A steel pinion must turn on a fixed hardened pin without steel running on steel; this piece goes between them.

1. Pin: 1.5 mm h5, ground, 60 HRC.
2. Pinion: bore 2.5 mm, length 6.2 mm, with a counterbore 3.2 mm across and 0.3 mm deep at its upper end. The piece turns with the pinion and must not creep out.
3. Nothing may stand proud of the pinion's ends: fixed and turning neighbours lie 0.05 mm away.
4. Radial load is 112 N at stall and about 38 N steadily, at up to 225 rpm.
5. Grease is put in at assembly only.
6. No cutting after it is fitted.
7. Quantity: 50,000 a year.

Phosphor bronze suits slow, heavily loaded running on a hardened pin. Over the sleeve's 6.1 mm length the stall load gives 112 / (1.5 × 6.1) = 12 MPa, and the steady load about 4 MPa.

The shank is 2.52 mm, a 0.02 mm press fit in the pinion. A lighter grip would be lost in the scatter of a turned shank and a reamed hole. The flange, 3.1 mm across and 0.3 mm thick, sets the depth and lies flush in the counterbore. At the other end the sleeve stops 0.1 mm inside the pinion, with a taper to start the pressing.

The wall is only 0.485 mm, so pressing closes the bore, by an estimated 0.014 to 0.02 mm. It is therefore reamed to 1.55 mm beforehand, which leaves roughly 0.03 mm of running clearance with no further cutting. The first pressed samples must confirm this.

CAD program (build123d, mm):

```python
"""Sleeve, drawn upside down: the flange, which goes in the pinion's upper end, has its outer face at z = 0."""

from build123d import *

LEAD_IN = 0.2
STAGES = [(0.3, 7, 40, 0.8), (0.3, 9, 36, 1.0), (0.3, 9, 36, 2.6), (0.4, 14, 31, 3.0)]
FACES = [stage[3] for stage in STAGES]
GRIP = 0.02
SLEEVE_BORE = 1.55
SLEEVE_D, SLEEVE_FLANGE_D, SLEEVE_FLANGE_T = 2.5, 3.1, 0.3  # the third pinion's bronze sleeve is pressed in up to its flange
BUSH_FLANGE_T = 0.2
DECK_BUSH_Z = 16.5
END_PLAY, GEAR_GAP, TOOTH_EDGE = 0.05, 0.45, 0.1
WHEEL_Z = [DECK_BUSH_Z + BUSH_FLANGE_T + END_PLAY]  # undersides of the four wheels
WHEEL_Z.append(WHEEL_Z[0] + FACES[0] + GEAR_GAP)
THIRD_Z = WHEEL_Z[1] + FACES[1] + GEAR_GAP
GEAR_TOP = THIRD_Z + FACES[3]
WHEEL_Z += [GEAR_TOP + GEAR_GAP + END_PLAY, THIRD_Z]
TRAIN_TOP = WHEEL_Z[2] + FACES[2] + TOOTH_EDGE  # the pinions' ends take the thrust, clear of the third wheel
HAT_T = 1.2
HAT_Z = GEAR_TOP - HAT_T
PINIONS = {
    1: (THIRD_Z - END_PLAY - WHEEL_Z[0], 3.0, FACES[0]),
    2: (TRAIN_TOP - END_PLAY - HAT_Z, 3.0, HAT_T),
    3: (TRAIN_TOP - THIRD_Z, 5.8, FACES[2] + TOOTH_EDGE),
}


def turned(profile):
    """The half section (radius, height) of a round piece, to be revolved about z."""
    with BuildSketch(Plane.XZ, mode=Mode.PRIVATE) as section:
        Polygon(*profile, align=None)
    return section.sketch


def bored(profile, bore):
    """A blank's half section with a through hole, chamfered at both ends."""
    length, r, e = profile[-1][1], bore / 2, TOOTH_EDGE
    return [(r, e), (r + e, 0), *profile, (r + e, length), (r, length - e)]


def sleeve_profile():
    r, length = (SLEEVE_D + GRIP) / 2, PINIONS[3][0] - TOOTH_EDGE
    return [(SLEEVE_FLANGE_D / 2, 0), (SLEEVE_FLANGE_D / 2, SLEEVE_FLANGE_T), (r, SLEEVE_FLANGE_T), (r, length - 2 * LEAD_IN), (r - LEAD_IN / 2, length)]


with BuildPart() as sleeve:
    revolve(turned(bored(sleeve_profile(), SLEEVE_BORE)), Axis.Z)

result = sleeve.part
```
